The lower end of each spring balancer on a robot swings on a 32 mm pin. The pin sits in a bracket, its outer end flush with the bracket's face. It must neither slide out nor turn in its bore. Design what holds it.

- Datum: the pin's axis, seen from outside.
- The pin's end has two M6 threads, 8 mm left and right of the axis and 4 mm above it.
- The bracket has one M6 thread, 30 mm below the axis.
- The balancer pulls with 12.7 kN, and a bronze bush turns on the pin. If it runs dry it drags on the pin with about 30 N m.
- It must come off with a hand tool when the balancer is changed.
- Indoors, dusty; 300 a year.

Pin and bracket end in one plane, so a flat plate across both does the whole job. Two screws tie it to the pin and one to the bracket. The pin can then neither move along its bore nor turn.

The drag of 30 N m, taken at the bracket's screw 30 mm from the axis, is 1 kN. Where the plate leaves the pin it is about 30 mm wide and 5 mm thick, and bends in its plane at some 20 MPa. S235 is plenty.

The outline runs round the three screws, 12 to 13 mm from centres near them, which leaves the M6 heads fully seated. It is laser-cut with three 6.6 mm holes and has no bend or thread. Tumbling takes off the burrs that would hold the plate off its seat, and powder coating keeps out rust.

The model, in CadQuery:

```python
"""Pin keeper."""

from math import acos, atan2, cos, hypot, pi, sin
import cadquery as cq

KEEPER_THICK, KEEPER_PIN_HOLES, KEEPER_HOLE = 5, [(-8, 4), (8, 4)], (0, -30)
SCREW_CLEARANCE = 6.6
TOP_X, TOP_Y, TOP_R = 7, 4, 13
FOOT_Y, FOOT_R = -30, 12

# The direction square to the right flank, which touches the foot and top arcs
flank = atan2(TOP_Y - FOOT_Y, TOP_X) - acos((FOOT_R - TOP_R) / hypot(TOP_X, TOP_Y - FOOT_Y))
middle = (flank + pi / 2) / 2
foot_x, foot_y = FOOT_R * cos(flank), FOOT_Y + FOOT_R * sin(flank)
side_x, side_y = TOP_X + TOP_R * cos(flank), TOP_Y + TOP_R * sin(flank)
corner_x, corner_y = TOP_X + TOP_R * cos(middle), TOP_Y + TOP_R * sin(middle)

keeper = (
    cq.Workplane("XY")
    .moveTo(TOP_X, TOP_Y + TOP_R)
    .threePointArc((corner_x, corner_y), (side_x, side_y))
    .lineTo(foot_x, foot_y)
    .threePointArc((0, FOOT_Y - FOOT_R), (-foot_x, foot_y))
    .lineTo(-side_x, side_y)
    .threePointArc((-corner_x, corner_y), (-TOP_X, TOP_Y + TOP_R))
    .close()
    .extrude(KEEPER_THICK)
)
screw_holes = (
    cq.Workplane("XY")
    .pushPoints([*KEEPER_PIN_HOLES, KEEPER_HOLE])
    .circle(SCREW_CLEARANCE / 2)
    .extrude(KEEPER_THICK)
)

result = keeper.cut(screw_holes)
```
